Up to 2.2 kW of heat leaves an oil-lubricated vacuum pump in the air of two fans. This one sits on the free end of the rotor shaft and blows along the shaft toward the cylinder. Datum: the shaft's shoulder, x away from the cylinder.
- Shaft Ø24, 1,440 rpm. Key 8×7×22, centred at x 15, standing 3 above the shaft.
- A circlip at x 32.2 holds the fan by way of a steel washer, Ø40 × 2.
- Cowl round it: inside Ø219 at the narrowest, grille at x 51. A guard lies at x −20.
- Seen from the cowl's end, the shaft turns clockwise.
- Room air 12 to 40 °C; the shaft is warmer, with traces of oil.
- 3,000 a year.

At 3,000 a year a mould pays, and it forms the twisted blades in one shot. PA6-GF30 stands the warm shaft and traces of oil.

Six blades reach Ø204, which leaves more than 7 mm to the cowl. Their tips run at 150.8 × 0.102 = 15.4 m/s. They twist from about 40° at the hub to 24° at the tip, since the tip moves faster through the same stream of air.

Seen along the shaft, no blade hides another. At the Ø84 hub each covers about 30 of the 44 mm between neighbours. The mould can therefore open along the axis, without slides.

The hub is a cup with 3 mm walls, open toward the cylinder. Between each blade and the open rim the wall thins to 2 mm at the rim, so that the mould half on that side draws off freely. A solid hub would cool slowly and sink. Six ribs join the cup's wall to the core round the shaft, in line with the blades.

The bore is moulded tapered, up to 1 mm small. Bore and keyway are then cut true, so the fan runs without wobble.

The model, in build123d:

```python
"""Pump fan. Here x runs toward the cylinder, against the brief's x: the fan lies from 0 to -30."""

from math import radians, tan
from build123d import *

DRAFT = 1
FAN_SHAFT_D = 24
KEY_W = 8
KEY_ROOM = 3.3
FAN_D = 204
FAN_L = 30
FAN_HUB_D = 84
FAN_WALL = 3
BLADE_ANGLES, BLADE_XS, BLADE_BEVEL, BLADE_LAND = range(30, 360, 60), (-2.5, -27), 2, 0.8
BLADE_ROWS = [(34, 13, 3.6), (FAN_D / 2, 28, 2.2)]  # radius, half width, thickness along the shaft
SHUT_OFF = 4  # degrees that the steps of the mould's parting lean, and the hub's steps with them
X = Vector(1, 0, 0)
O = Vector(0, 0, 0)
ADD, CUT = Mode.ADD, Mode.SUBTRACT
STANDING = (Align.CENTER, Align.CENTER, Align.MIN)


def facing(at, way, x=None):
    """The place whose z points along way."""
    return Plane(origin=at, x_dir=x, z_dir=way).location


def boss(places, way, d, length, draft=0, mode=ADD):
    """Round bosses; with draft, d holds at the top."""
    with Locations(*[facing(p, way) for p in places]):
        if draft:
            Cone(d / 2 + length * tan(radians(draft)), d / 2, length, align=STANDING, mode=mode)
        else:
            Cylinder(d / 2, length, align=STANDING, mode=mode)


def drill(places, way, d, depth):
    boss(places, way, d, depth, mode=CUT)


def block(xs, ys, zs, r=0, mode=ADD):
    with BuildPart(mode=Mode.PRIVATE) as lump:
        with Locations((sum(xs) / 2, sum(ys) / 2, sum(zs) / 2)):
            Box(*(abs(b - a) for a, b in (xs, ys, zs)))
        if r:
            fillet(lump.edges(), r)
    add(lump.part, mode=mode)


def pad(plane, at, size, r, amount, draft=0, turn=0, mode=ADD):
    """A rectangle with round corners, or a slot, raised from a plane."""
    with BuildSketch(plane) as outline:
        with Locations(at):
            if 2 * r >= size[1]:
                SlotOverall(*size, rotation=turn)
            elif r:
                RectangleRounded(*size, r, rotation=turn)
            else:
                Rectangle(*size, rotation=turn)
    raise_up(outline.sketch, plane, amount, draft, mode)


def raise_up(sketch, plane, amount, taper=0, mode=ADD):
    """Extrudes an outline from its plane, and drafts the sides."""
    way = plane.z_dir * (1 if amount > 0 else -1)
    with BuildPart(mode=Mode.PRIVATE) as raised:
        extrude(sketch, abs(amount), dir=way)
        if taper:
            draft(raised.faces().sort_by(Axis(O, way))[1:-1], Plane(plane.origin, z_dir=way), taper)
    add(raised.part, mode=mode)


def blend(outline, r):
    """Rounds every corner of the sketch that is being built."""
    ends = [(edge @ t, edge % t) for edge in outline.edges() for t in (0, 1)]
    corners = [p for p, u in ends for q, v in ends if (p - q).length < 0.001 and u.cross(v).length > 0.05]
    fillet([v for v in outline.vertices() if any((Vector(v) - p).length < 0.001 for p in corners)], r)


def cast_on(piece, feature, r=2, mode=ADD):
    """Adds a feature to the part that is being built, or takes it away, and fillets the edges where the two meet."""
    before = piece.part
    add(feature, mode=mode)
    fillet(new_edges(before, feature, combined=piece.part), r)


def turned(profile, axis=Axis.Z, rounds=(), mode=ADD):
    """Revolves (length, radius) corners about X or Z; rounds are (corner's number, radius)."""
    plane = Plane.XY if axis == Axis.X else Plane.ZX
    with BuildSketch(plane) as section:
        Polygon(*profile, align=None)
        for k, r in rounds:
            fillet(section.vertices().sort_by_distance((*profile[k], 0))[0], r)
    revolve(section.sketch, axis, mode=mode)


def ring(plane, at, inner, outer, amount, mode=ADD):
    with BuildSketch(plane) as outline:
        with Locations(at):
            Circle(outer / 2)
            Circle(inner / 2, mode=CUT)
    extrude(outline.sketch, amount, mode=mode)


def about_shaft(shape, angles, mode=ADD):
    add([Rot(a, 0, 0) * shape for a in angles], mode=mode)


def keyway(d, xs):
    block(xs, (-KEY_W / 2, KEY_W / 2), (0, d / 2 + KEY_ROOM), mode=CUT)


def along_blade(section, beyond=0):
    """A twisted loft along +y, to the tip or beyond it; section(half width, thickness) gives its (x, z) corners."""
    root, tip = map(Vector, BLADE_ROWS)
    with BuildPart(mode=Mode.PRIVATE) as lofted:
        for r, half, thick in (root, tip + (tip - root) * (beyond / (tip.X - root.X))):
            with BuildSketch(Plane.XZ.offset(-r)):
                Polygon(*section(half, thick), align=None)
        loft(ruled=True)
    return lofted.part


def blade_section(half, thick):
    """Both edges are bevelled to a land, which has draft both ways from the mould's parting."""
    near, far = BLADE_XS
    side = [(0.1 - half, BLADE_LAND), (BLADE_BEVEL - half, thick), (half - BLADE_BEVEL, thick), (half - 0.1, BLADE_LAND)]
    side = [((near + far) / 2 - (near - far) * z / (2 * half), z, t / 2) for z, t in side]
    return [(near, -half), *[(x + t, z) for x, z, t in side], (far, half), *[(x - t, z) for x, z, t in reversed(side)]]


def blade_shadow(half, _):
    """What lies between a blade and the open side of the hub, toward which it widens."""
    (near, far), lean = BLADE_XS, tan(radians(SHUT_OFF))
    return [(1, -half - (1 - near) * lean), (1, half + (1 - far) * lean), (far, half), (near, -half)]


def fan_moulding():
    """As it leaves the mould, with a drafted bore and keyway."""
    rim, bore, lean = FAN_HUB_D / 2, FAN_SHAFT_D / 2, 0.45
    floor = FAN_WALL - FAN_L
    roots = Plane.YZ.offset(floor - 1)
    with BuildPart() as step:  # over a blade the hub's draft runs the other way
        add(along_blade(blade_shadow))
        turned([(1, 0), (1, rim - 2 * lean - 0.1), (-FAN_L, rim - lean - 0.1), (-FAN_L, 0)], Axis.X, mode=CUT)
    with BuildPart() as blades:
        about_shaft(along_blade(blade_section), BLADE_ANGLES)
        ring(Plane.YZ, (0, 0), FAN_HUB_D - FAN_WALL, FAN_D, -FAN_L, mode=Mode.INTERSECT)
    with BuildPart() as nave:
        with BuildSketch(roots) as outline:
            Circle(bore + FAN_WALL)
            with Locations((0, bore + 2)):
                Rectangle(KEY_W + 2 * FAN_WALL, 9)  # wall round the keyway
            blend(outline, 2)
        raise_up(outline.sketch, roots, 1 - floor, 0.6 * DRAFT)
    with BuildPart() as rib:
        pad(roots, ((rim + bore) / 2, 0), (rim - bore - 4, 2.2), 0, FAN_L - 9, 0.6 * DRAFT)
        fillet(rib.edges().filter_by(Axis.Y).group_by(Axis.X)[-1], 0.5)
    with BuildPart() as ribs:
        about_shaft(rib.part, BLADE_ANGLES)
    with BuildPart() as fan:
        turned([(floor, 0), (floor, rim - FAN_WALL - lean), (0, rim - FAN_WALL), (0, rim), (-FAN_L, rim - lean), (-FAN_L, 0)], Axis.X, [(1, 1), (4, 1.5)])
        cast_on(fan, nave.part, 1)
        cast_on(fan, ribs.part, FAN_WALL / 4)
        about_shaft(step.part, BLADE_ANGLES, CUT)
        hub = fan.part
        add(blades.part)
        fillet(new_edges(hub, blades.part, combined=fan.part).sort_by(SortBy.LENGTH)[-2 * len(BLADE_ANGLES):], FAN_WALL / 4)
        boss([O], -X, FAN_SHAFT_D - 1, FAN_L, 0.6 * DRAFT, CUT)
        pad(Plane.YZ, (0, bore), (KEY_W - 0.2, 2 * KEY_ROOM - 0.2), 0, -FAN_L, 0.6 * DRAFT, mode=CUT)
    return fan.part


# Blows toward the cylinder; the origin is on the shaft's shoulder
with BuildPart() as fan:
    add(fan_moulding())
    drill([O], -X, FAN_SHAFT_D, FAN_L)
    keyway(FAN_SHAFT_D, (-FAN_L, 0))

result = fan.part
```
